- One side member of a folding stool leg; a mirrored partner takes the other side. Datum: the top rivet and the leg's mid-plane, with the leg open.
- Top rivet, 6 mm: the strip's inner face is 3.1 mm from the mid-plane.
- Brace rivet, 6 mm: 207.8 mm out and 182.4 mm down, inner face again at 3.1 mm.
- Foot centre: 248.7 mm out, 232.9 mm down. Here both strips meet and push into one rubber pocket, 17.2 × 7.2 mm, which slopes 51° and starts 36 mm before the centre.
- Folding swings the leg 43° down. The foot centre must then lie within 30 mm outboard of the top rivet. Collar ears and rivets, reaching 6 mm from the mid-plane, end up between the strips 70 mm below the top rivet.
- Load on the pair: 603 N up at the foot, 815 N inward at the brace.
- 60,000 a year; visible.

The strip stands on edge, 18 × 4 mm in S355, because the foot bends the leg in its own plane. At the brace's 6.2 mm hole that gives 12,300 N·mm / 207 mm³ = 60 MPa.

Between the rivets it cranks outward to leave up to 13.5 mm beside the mid-plane, which clears the collar's ears. That puts its middle 10.4 mm off the line of the 505 N thrust it carries, for 109 MPa of flat bending. At 3 mm thick its buckling load would drop from about 2,600 to 1,100 N, and a strip that starts off line would bow badly.

The lower end bends 9° inward. A strip running straight on through the brace rivet would fold with its foot 34 mm outboard, over the limit.

A progressive die cuts, pierces and cranks it, with 4 mm inside bends. Then it is polished and chromed.

CAD program (OpenSCAD, mm):

```openscad
/*
Left strip.

The origin is the top rivet's axis on the leg's mid-plane. x runs down along the strip's straight
middle, which slopes 42 degrees to the floor with the leg open; z points from the mid-plane to this strip.
*/

$fn = 96;

function polar(length, angle) = length * [cos(angle), sin(angle)];

STRIP_W = 18;
BRACE_T = 4;
LEG_T = 4;  // one gauge with the braces: a thinner leg would bow under the rated load
TOP_END = 28;  // both ends turn down, edgewise
TOP_BOW = 10;
LEG_MIDDLE = 240;
LOW_BOW = 9;
KNEE_END = 9;  // from the lower bow to the brace's rivet
FOOT_END = 74;  // and to the foot's centre
BOW_R = 30;
CRANK_R = 4;
BEND_STEPS = 8;  // facets along each bend
RIVET_HOLE = 6.2;
RIVET_PLAY = 0.2;
PIVOT_WASHER_T = 1;
LEG_GAP = BRACE_T + RIVET_PLAY;
LEG_GRIP = LEG_GAP + 2 * PIVOT_WASHER_T + 2 * LEG_T;
EYE = (LEG_GRIP - LEG_T) / 2;
CRANKS = [
    [-12, EYE], [33, EYE], [54, 15.5], [245, 11.5],
    [262, EYE], [288, EYE], [299, LEG_T / 2], [355, LEG_T / 2]
];  // x, and the strip's middle from the leg's plane
TOP_KINK = polar(TOP_END, TOP_BOW);
LOW_KINK = TOP_KINK + [LEG_MIDDLE, 0];
KNEE = LOW_KINK + polar(KNEE_END, -LOW_BOW);
FOOT = LOW_KINK + polar(FOOT_END, -LOW_BOW);

side = 1;

function reversed(points) = [for (i = [len(points) - 1 : -1 : 0]) points[i]];

function heading(from, to) = atan2(to.y - from.y, to.x - from.x);

function arc(centre, r, start, sweep, steps) =
    [for (i = [0 : steps]) centre + polar(r, start + sweep * i / steps)];

// The right-hand side of one bend in the middle line.
function bend(before, corner, after, radius, half) =
    let (
        along = heading(before, corner),
        sweep = (heading(corner, after) - along + 540) % 360 - 180,
        turn = sign(sweep),  // 1 to the left
        centre = corner - polar(radius * tan(abs(sweep) / 2), along)
            + polar(radius, along + turn * 90)
    )
    arc(centre, radius + turn * half, along - turn * 90, sweep, BEND_STEPS);

// Out along the right-hand side, and round the end.
function band_side(run, radius, half) =
    let (last = len(run) - 1)
    [
        for (i = [1 : last - 1])
            each bend(run[i - 1], run[i], run[i + 1], radius, half),
        each arc(run[last], half, heading(run[last - 1], run[last]) - 90, 180, $fn / 2)
    ];

// A round-ended outline along a middle line whose corners are bent to a radius.
module band(points, radius, width) {
    polygon([
        for (run = [points, reversed(points)])
            each band_side(run, radius, width / 2)
    ]);
}

// The flat of a leg strip along its middle line.
module leg_face(points) {
    band(points, BOW_R, STRIP_W);
}

module flat() {
    linear_extrude(2 * STRIP_W, center = true)
        difference() {
            leg_face([[0, 0], TOP_KINK, LOW_KINK, FOOT]);
            for (p = [[0, 0], KNEE])
                translate(p) circle(d = RIVET_HOLE);
        }
}

module strip() {
    intersection() {
        rotate([90, 0, 0])
            linear_extrude(2 * STRIP_W, center = true)
                band([for (c = CRANKS) [c.x, side * c.y]], CRANK_R + LEG_T / 2, LEG_T);
        flat();
    }
}

strip();
```
